- Shows a driving robot's state as a band of light across one end, visible to people nearby.
- Datum: floor and vehicle centre; distances outward from the centre, mm.
- It rests on the top of a plastic cover, at height 183 on the cover's inner edge, 397 out. The top slopes 3° down to the cover's face at 425, with an edge rounded by 10.
- The cover runs from 218 left to 183 right of centre.
- Light comes from an LED strip on a wall: front at 385.5 out, heights 183 to 193, 156 to each side of centre.
- Laser scanners look through the gap above, so this piece must stay below 190.
- Indoor use, wiped clean; 100 a year.

Light has to travel some 40 mm from the strip to the outside, and a flat plate can carry it from edge to edge. I use 3 mm frosted acrylic: the frosting spreads the separate LEDs into a band. It is a plain rectangle, so laser cutting needs no tool.

The plate is 36 deep. Its inner edge starts about 2 in front of the LEDs, and its outer edge stops 1.5 behind the cover's face, so a wall touches the cover first. The length of 390 leaves 5.5 at each end of the 401 cover and reaches past the LED strip both ways.

Lying on the sloping cover, its highest edge is near 187, below the scanners' limit. But the inner edge then spans heights 183.6 to 186.6, while the LEDs sit along the middle of their strip: with the strip at 183 to 193 they are at 188, and more than half of their light passes over the plate. So I ask the strip's designer to stick it 3 lower on its wall, at heights 180 to 190, which puts the LEDs at 185, level with the middle of the edge. The wall is free there, and the strip still covers its lead, which comes through the wall at 188. The model has only the plate, not the strip. Corners are rounded by 2. Tape holds it to the cover's flat top.

The part in build123d (millimetres):

```python
"""End light guide, drawn flat: x along the cover, y across it, z up through the thickness.
The origin is the middle of the underside, not the brief's datum; on the vehicle it lies 17.5 left of centre and 405.5 out, tilted 3 degrees with the cover."""

from build123d import *

END_GUIDE = (390, 36)
GUIDE_T = 3
CENTRE = ((0, 0),)


def corners(x, y):
    return [(x, y), (-x, y), (-x, -y), (x, -y)]


def outline(points, plane=Plane.XY):
    """A face from corners (x, y) or (x, y, radius)."""
    with BuildSketch(plane) as sketch:
        Polygon(*[p[:2] for p in points], align=None)
        for x, y, radius in (p for p in points if len(p) == 3 and p[2]):
            fillet(sketch.vertices().sort_by_distance((x, y, 0))[0], radius)
    return sketch.sketch


def prism(points, z0, z1, on=Plane.XY, mode=Mode.ADD):
    extrude(outline(points, on.offset(z0)), z1 - z0, dir=on.z_dir, mode=mode)


def slab(w, h, r, z0, z1, at=CENTRE, on=Plane.XY, mode=Mode.ADD):
    for cx, cy in at:
        prism([(cx + x, cy + y, r) for x, y in corners(w / 2, h / 2)], z0, z1, on, mode)


def one(builder):
    """The builder's single solid."""
    return builder.part.solid()


with BuildPart() as guide:
    slab(*END_GUIDE, 2, 0, GUIDE_T)

result = one(guide)
```
